Two hydraulic hoses, each 14 mm thick, have to pass through a hollow steel column on their way to a cylinder. We want a lining for that passage, one at each end of the machine, so 200 a year.

The column is a tube 50 mm wide with 5 mm walls. Both walls are opened to 76.4 mm diameter on one level axis, which is our datum. The hoses come from below on one side and climb at about 40 degrees on the other. The cylinder swings by about 6 degrees in each working stroke, so the hoses keep moving in the passage. On the outside of the column a switch box begins 47 mm from the axis, toward the rear, and a bracket plate begins 53 mm above it.

Oil, scale and dust are normal. The lining carries no load of its own.

Moving hoses would chafe on the raw edges of two 5 mm walls, so one smooth tube leads them from wall to wall. It is S235 tube, faced to length on a lathe, where both mouths are rounded in the same job.

The outside is 76 mm, which slips into the 76.4 mm openings with 0.2 mm all round for welding. Stock tube is nominally 76.1 mm and may be 1% over that, 76.9 mm, so tube that is over size is skimmed to 76 mm on the same lathe. The bore is 66 mm. Side by side the two hoses are 28 mm across, and the rest gives them room to cross at a slant and to move.

At 58 mm the sleeve stands out 4 mm from each face of the column, enough for a weld round it. Each mouth is rounded to 3 mm on the inside, because that is where the climbing hoses bear. The 5 mm wall still leaves a 2 mm flat on the end.

The part in FreeCAD (millimetres):

```python
"""Hose sleeve. Leads the two hoses through the column.

Drawn upright: z is the level axis of the openings, and z = 0 the middle of the column.
"""

import FreeCAD as App
import Part
from FreeCAD import Vector

SLEEVE_D = 76
SLEEVE_BORE = 66
SLEEVE_L = 58
SLEEVE_ROUND = 3

r, half = SLEEVE_D / 2, SLEEVE_L / 2
sleeve = Part.makeCylinder(r, SLEEVE_L, Vector(0, 0, -half))
sleeve = sleeve.cut(Part.makeCylinder(SLEEVE_BORE / 2, SLEEVE_L, Vector(0, 0, -half)))

# Round both mouths of the bore
mouths = [e for e in sleeve.Edges
          if isinstance(e.Curve, Part.Circle) and abs(e.Curve.Radius - SLEEVE_BORE / 2) < 1e-6]
result = sleeve.makeFillet(SLEEVE_ROUND, mouths)
Part.show(result)
```
